- Sits at each end of a gripper's jaw and lays a thin steel cover strip back into its groove as the jaw passes.
- Datum: the housing face that the jaw slides along.
- Strip: 20 × 0.1 mm, stainless. It lies in a groove 20.4 mm wide and 0.3 mm deep, its outer face 0.2 mm inside the datum. It must not be clamped.
- Pocket in the jaw's end: 20.6 mm wide, 3 mm deep, reaching 14.8 mm from the datum, with 3.3 mm corner radii. Two M2.5 threads, 10 mm from the datum and 10 mm apart.
- Nothing may stand out of the jaw's end face.
- Motion: 40 mm strokes at 160 mm/s, every ten seconds; chips and coolant drips.
- 2,000 pieces a year.

This is a plastic-on-steel sliding job without reliable grease, which suits acetal. At 2,000 a year a small mould is reasonable, and a flat plate parted at its back keeps it simple.

The plate is 20 mm wide and 3 mm thick, flush with the jaw's end, with 0.3 mm of room at each side. Its lower corners have a 3 mm radius to follow the pocket.

The top edge is the working edge. It stands 0.05 mm inside the housing face, within the groove, and so 0.15 mm from the seated strip. That keeps the strip in its groove without squeezing it. A V-notch 0.8 mm deep, 2 mm below the housing face, sets this lip off from the screwed part.

Two countersunk M2.5 screws hold the plate, their heads sunk so that the end face stays clear.

The model, in CadQuery:

```python
"""Wiper."""

import cadquery as cq

SMALL_CLEAR_D, SMALL_SINK_D = 2.9, 5.6  # for ISO 10642 M2.5
STRIP_W = 20
STRIP_T = 0.1
STRIP_GROOVE = 0.3
STRIP_FACE = STRIP_GROOVE - STRIP_T
WIPER_T = 3
WIPER_LOW = -14.5
WIPER_R = 3
WIPER_PLAY = 0.15  # the lip keeps the strip in its groove without clamping it
WIPER_TOP = STRIP_FACE - WIPER_PLAY
WIPER_NOTCH_Z, WIPER_NOTCH = -2, 0.8
WIPER_SCREWS = [(-5, -10), (5, -10)]

wiper = (
    cq.Workplane("YZ")
    .moveTo(0, WIPER_LOW)
    .rect(STRIP_W, WIPER_TOP - WIPER_LOW, centered=(True, False))
    .extrude(-WIPER_T)
    .edges("|X and <Z")
    .fillet(WIPER_R)
)
# The notch sets off the lip that lays the strip into its groove
notch = (
    cq.Workplane("XZ")
    .moveTo(0, WIPER_NOTCH_Z)
    .polygon(4, 2 * WIPER_NOTCH)
    .extrude(STRIP_W, both=True)
)
wiper = (
    wiper.cut(notch)
    .pushPoints(WIPER_SCREWS)
    .cskHole(SMALL_CLEAR_D, SMALL_SINK_D, 90)
)

result = wiper
```
